Wire wound on a stator tooth would cut itself on the steel's end. Design the insulating end piece for the front of each tooth; a motor has twelve, 30° apart, so 720,000 a year.

Datum: the stack's end face, z outward, x from the motor axis along the tooth.
- Tooth 4.6 mm wide from x = 15.5 to 24.2; shoe 5.6 mm wide, down to the 14.7 mm bore radius.
- A hole, 1.5 × 1.2 mm, long side radial, runs down the stack at x = 25.75.
- Slot films, 0.19 mm thick, stand 2 mm out of the stack along the tooth.
- The coil, of 0.6 mm wire, lies from x = 15.7 to 24. It is 1.5 mm deep at its inner end and 3.2 mm from x = 22 outward.
- Keep inside radius 27, and inside 25.25 above z = 3.5. A bearing out to radius 17.5 starts at z = 5.8.

The wound teeth are potted later, and reach 130 °C in service.

Heat at 130 °C, thin walls and wire tension point to glass-filled PPS, injection moulded.

A bridge, 2.5 mm high and as wide as the tooth, carries the wire over the end, with 0.3 mm radii on its edges. Round it, a plinth 2.2 mm high continues the tooth's outline, so the films have a backing for the whole 2 mm that they stand out.

Two walls hold the end turns. The turns rise to 4.0 mm at the inner end and 5.7 mm at the outer, so the walls are 4.4 and 6 mm high. The low inner wall also stays under the bearing. Both have 0.6° of draft.

A tapered peg, 2 mm long, locates the piece in the stack, and the coil then traps it. The gate is on the peg's tip, where its mark is hidden in the hole. The 1 mm foot has a round back at radius 26.7, which clears the limit by 0.3 mm.

CAD program (build123d, mm):

```python
"""Tooth insulator."""

import functools
import math
from build123d import *

SQUARE = 60
SLOTS = 12
STATOR_BORE = 29.4
TOOTH_W, SHOE_W, SHOE_ROOT, SHOE_ANGLE, YOKE_AT = 4.6, 5.6, 15.5, 60, 24.2
STACK_HOLE_AT, STACK_HOLE, CLIP_L = 25.75, (1.5, 1.2), 2  # the insulators are gated on the ends of their pegs, which are no thinner than their feet
LINER_LAP = 2
LEDGE_H, BRIDGE_H, BRIDGE_R, INNER_WALL_H, OUTER_WALL_H, OUTER_WALL_W = LINER_LAP + 0.2, 2.5, 0.3, 4.4, 6, 9
FOOT_T, FOOT_W, FOOT_R, WALL_DRAFT = 1, 8, 26.7, 0.6  # the foot's back is round, and stays inside the limit at radius 27
INSULATOR_IN, INSULATOR_OUT = 14.85, 25.1  # radii
COIL_IN, COIL_OUT, COIL_GAP = 15.7, 24, 0.2


def slope(angle):
    return math.tan(math.radians(angle))


HALF_SLOT = 180 / SLOTS


def tapered(sketch, start, end, angle):
    """A sketch at the level start, drawn to the level end and narrowing on the way."""
    base = Plane((0, 0, start), z_dir=(0, 0, end - start))
    prisms = [Solid.extrude(Pos(0, 0, start) * face, (0, 0, end - start)) for face in sketch.faces()]
    return [prism.draft(prism.faces().sort_by(Axis.Z)[1:-1], base, angle) for prism in prisms]


def mirrored(points):
    """A closed outline from its half at +y."""
    return [(x, -y) for x, y in points] + points[::-1]


def tooth_outline():
    """Shoe, tooth and the inner side of the yoke, running out past the bore and the rim."""
    tip = SHOE_ROOT - (SHOE_W - TOOTH_W) / 2 / slope(SHOE_ANGLE)
    return mirrored([(STATOR_BORE / 2 - 1, SHOE_W / 2), (tip, SHOE_W / 2), (SHOE_ROOT, TOOTH_W / 2), (YOKE_AT, TOOTH_W / 2),
                     (YOKE_AT, YOKE_AT * slope(HALF_SLOT)), (SQUARE / 2, SQUARE / 2 * slope(HALF_SLOT))])


def slot_side(x, gap):
    """From the middle of the tooth, at x, to a line that keeps gap from the middle of the slot."""
    return x * slope(HALF_SLOT) - gap / math.cos(math.radians(HALF_SLOT))


@functools.cache
def make_tooth_insulator():
    """It is pegged onto an end of the tooth at z = 0, and carries the tooth's outline on between the liners' ends.
    Above them, two walls step in to hold the end turns on the bridge."""
    with BuildSketch() as plinth:
        Polygon(*tooth_outline(), align=None)
        Circle(INSULATOR_OUT, mode=Mode.INTERSECT)
        Circle(INSULATOR_IN, mode=Mode.SUBTRACT)
        Rectangle(SQUARE, OUTER_WALL_W, mode=Mode.INTERSECT)
    with BuildSketch() as inner_wall:
        Polygon(*mirrored([(x, slot_side(x, COIL_GAP)) for x in (STATOR_BORE / 2 - 1, COIL_IN)]), align=None)
        Circle(INSULATOR_IN, mode=Mode.SUBTRACT)
    with BuildSketch() as outer_wall:
        Circle(INSULATOR_OUT)
        with Locations((COIL_OUT, 0)):
            Rectangle(SQUARE, OUTER_WALL_W, align=(Align.MIN, Align.CENTER), mode=Mode.INTERSECT)
    with BuildSketch() as foot:
        Circle(FOOT_R)
        with Locations((YOKE_AT, 0)):
            Rectangle(SQUARE, FOOT_W, align=(Align.MIN, Align.CENTER), mode=Mode.INTERSECT)
    with BuildSketch() as peg, Locations((STACK_HOLE_AT, 0)):
        SlotOverall(*STACK_HOLE)
    with BuildPart() as insulator:
        with Locations((SHOE_ROOT, 0)):
            Box(YOKE_AT - SHOE_ROOT, TOOTH_W, BRIDGE_H, align=(Align.MIN, Align.CENTER, Align.MIN))
        fillet(insulator.edges().filter_by(Axis.X).group_by(Axis.Z)[-1], BRIDGE_R)
        extrude(plinth.sketch, amount=LEDGE_H, dir=(0, 0, 1))
        extrude(foot.sketch, amount=FOOT_T, dir=(0, 0, 1))
        add(tapered(inner_wall.sketch, LEDGE_H, INNER_WALL_H, WALL_DRAFT))
        add(tapered(outer_wall.sketch, LEDGE_H, OUTER_WALL_H, WALL_DRAFT))
        add(tapered(peg.sketch, 0, -CLIP_L, 2))
    return insulator.part


result = make_tooth_insulator()
```
